This part carries a servo's torque, 3.92 N m at stall, from its output shaft to a sheet bracket. Heights are in mm from the servo's top face, which it must not rub. The steel shaft ends at 4.8 and has a 25-tooth spline: 5.96 outside, 90-degree vees 0.3 deep, usable from 0.6 up. An M3 x 4 pan-head screw goes into its end. The bracket is 1.9 thick with its inner face at 3.85. It slides on sideways by an 8.6 slot and is held by M3 x 5 screws on a 14 circle. Dry indoor use, 2,000 a year.

The horn is a disc with a hub, turned from 6061-T6. The disc is 19 across and 3.25 thick, from 0.6 to 3.85, and has four M3 threads. A 5 mm screw through 1.9 of sheet reaches 3.1 into it, just short of the far face.

The hub is 8 across, so the bracket's slot passes it. It ends 0.05 above the sheet.

The spline socket is 4.2 deep and stops under a 1.0 cap, which the centre screw pulls down on to the shaft's end. It is broached from below through a 5.5 pilot, with a groove at the bottom for the chips. About 3.3 of length and 0.23 of tooth height then carry the torque: 3,920 / 2.87 / (25 x 0.23 x 3.3) = 72 MPa, well within this alloy.

The model, in FreeCAD:

```python
"""Horn, with its underside at z = 0, which is 0.6 above the servo's top face.

CASE_HEIGHT, SHAFT_TOP and HUB_TOP count from the servo's rear face, 34 below its top face.
"""

import FreeCAD as App
import Part
from FreeCAD import Vector
import math

CASE_HEIGHT = 34
LEAD_IN = 0.3
SHAFT_TOP = 38.8
SPLINE_TEETH, SPLINE_D, SPLINE_DEPTH, SPLINE_PLAY = 25, 5.96, 0.3, 0.01  # 25T servo spline, 90 degree vees
DISC_D, DISC_GAP, DISC_THICKNESS, DISC_CHAMFER = 19, 0.6, 3.25, 0.2
DISC_CIRCLE, DISC_THREAD, DISC_COUNTERSINK = 14, 3, 3.3
HUB_D, HUB_TOP = 8, 39.8
HORN_PILOT, HORN_HOLE, CHIP_GROOVE_D, CHIP_GROOVE_WIDTH = 5.5, 3.2, 6.2, 0.6
HORN_UNDERSIDE = CASE_HEIGHT + DISC_GAP


def polar(r, angle):
    return Vector(r * math.cos(math.radians(angle)), r * math.sin(math.radians(angle)), 0)


DISC_HOLES = [polar(DISC_CIRCLE / 2, 90 * k) for k in range(4)]


def serration(play=0):
    """Corners of the 25T spline, with a vee on +x."""
    tip, root = SPLINE_D / 2 + play, SPLINE_D / 2 - SPLINE_DEPTH + play * math.sqrt(2)
    half = 45 - math.degrees(math.asin(root * math.sqrt(0.5) / tip))
    return [polar(r, 360 * k / SPLINE_TEETH + angle) for k in range(SPLINE_TEETH) for r, angle in ((tip, -half), (root, 0), (tip, half))]


def seat(d, depth, lead=LEAD_IN):
    """The room of a flat-bottomed bore with a lead-in, up from its mouth."""
    bore = Part.makeCylinder(d / 2, depth)
    return bore.fuse(Part.makeCone(d / 2 + lead, d / 2, lead))


def rims(part, height, d):
    """The circular edges of that diameter at that height."""
    return [e for e in part.Edges if isinstance(e.Curve, Part.Circle)
            and abs(e.Curve.Radius - d / 2) < 1e-4 and abs(e.CenterOfMass.z - height) < 1e-4]


def disc():
    plate = Part.makeCylinder(DISC_D / 2, DISC_THICKNESS)
    plate = plate.makeChamfer(DISC_CHAMFER, [e for e in plate.Edges if isinstance(e.Curve, Part.Circle)])
    sink = DISC_COUNTERSINK / 2  # a 90 degree cone is as deep as its radius
    for p in DISC_HOLES:
        plate = plate.cut(Part.makeCylinder(DISC_THREAD / 2, DISC_THICKNESS, p))
        plate = plate.cut(Part.makeCone(0, sink, sink, p + Vector(0, 0, DISC_THICKNESS - sink)))
    return plate


height, socket = HUB_TOP - HORN_UNDERSIDE, SHAFT_TOP - HORN_UNDERSIDE
horn = disc().fuse(Part.makeCylinder(HUB_D / 2, height)).removeSplitter()
horn = horn.makeChamfer(DISC_CHAMFER, rims(horn, height, HUB_D))
horn = horn.cut(Part.makeCylinder(HORN_HOLE / 2, height))

# Half a tooth round, so that the bore's seam falls between two teeth
pilot = seat(HORN_PILOT, socket).rotated(Vector(0, 0, 0), Vector(0, 0, 1), 180 / SPLINE_TEETH)
horn = horn.cut(pilot)
horn = horn.cut(Part.makeCylinder(CHIP_GROOVE_D / 2, CHIP_GROOVE_WIDTH, Vector(0, 0, socket - CHIP_GROOVE_WIDTH)))

corners = serration(SPLINE_PLAY)
spline = Part.Face(Part.makePolygon(corners + corners[:1])).extrude(Vector(0, 0, socket))
horn = horn.cut(spline)

result = horn.removeSplitter()
Part.show(result)
```
